- Holds a robot's deck and its lower floor plate apart.
- Datum: the deck's underside. The floor's top face lies 210 mm below it, parallel.
- Six ribs, also 210 mm high, stand between the same two plates and are screwed to both.
- Above: an M8 countersunk screw on the pillar's axis, reaching 15 mm below the datum.
- Below: on the same axis, either an M8 screw reaching 15 mm up from the floor's face or an M8 tie bolt reaching 16 mm. The hole in the floor is 9 mm.
- The tie bolt is drawn up to 15 kN; a knock against a kerb raises this to 24 kN.
- The pillar also carries up to 2.2 kN of weight when the robot is parked.
- Damp air, some grit.
- 18 a year.

The tie bolt decides this piece, since the weight is small beside it. Its 15 kN pulls the pillar's end down on the floor. A 24 mm bar with 0.5 mm chamfers, round a 9 mm hole, bears on 352 mm², which makes 43 MPa.

The bolt's thread is in aluminium, so it needs length. Its roots fill about seven eighths of a cylinder of 8 mm. Over 16 mm, twice its diameter, the thread is sheared with 15,000 / (0.875 × π × 8 × 16) = 43 MPa, and with 68 MPa at the kerb, of the 200 or so that 6061-T6 bears. Both ends are tapped 20 mm deep, so no screw reaches the bottom and either end can go up.

Bright 6061 bar needs no turning on its outside. It is faced to 210 mm and tapped at both ends on the lathe, then anodised. All six must have the same length, and the ribs' height, or the floor is bent when it is screwed on.

CAD program (OpenSCAD, mm):

```openscad
// Pillar.

$fn = 96;

DECK_Z = 806;
DECK_T = 10;
DECK_UNDER = DECK_Z - DECK_T;
FLOOR_Z = 586;
PILLAR_D = 24;
PILLAR_THREAD = 20;
PILLAR_L = DECK_UNDER - FLOOR_Z;
THREAD_D = 8;
CHAMFER = 0.5;
eps = 0.01;

// The half section of the turned piece, as (radius, z).
PILLAR = [
    [0, 0],
    [0, -PILLAR_L],
    [PILLAR_D / 2 - CHAMFER, -PILLAR_L],
    [PILLAR_D / 2, -PILLAR_L + CHAMFER],
    [PILLAR_D / 2, -CHAMFER],
    [PILLAR_D / 2 - CHAMFER, 0]
];

module pillar() {
    difference() {
        rotate_extrude() polygon(PILLAR);
        for (z = [-PILLAR_THREAD, -PILLAR_L - eps])
            translate([0, 0, z])
                cylinder(d = THREAD_D, h = PILLAR_THREAD + eps);
    }
}

pillar();
```
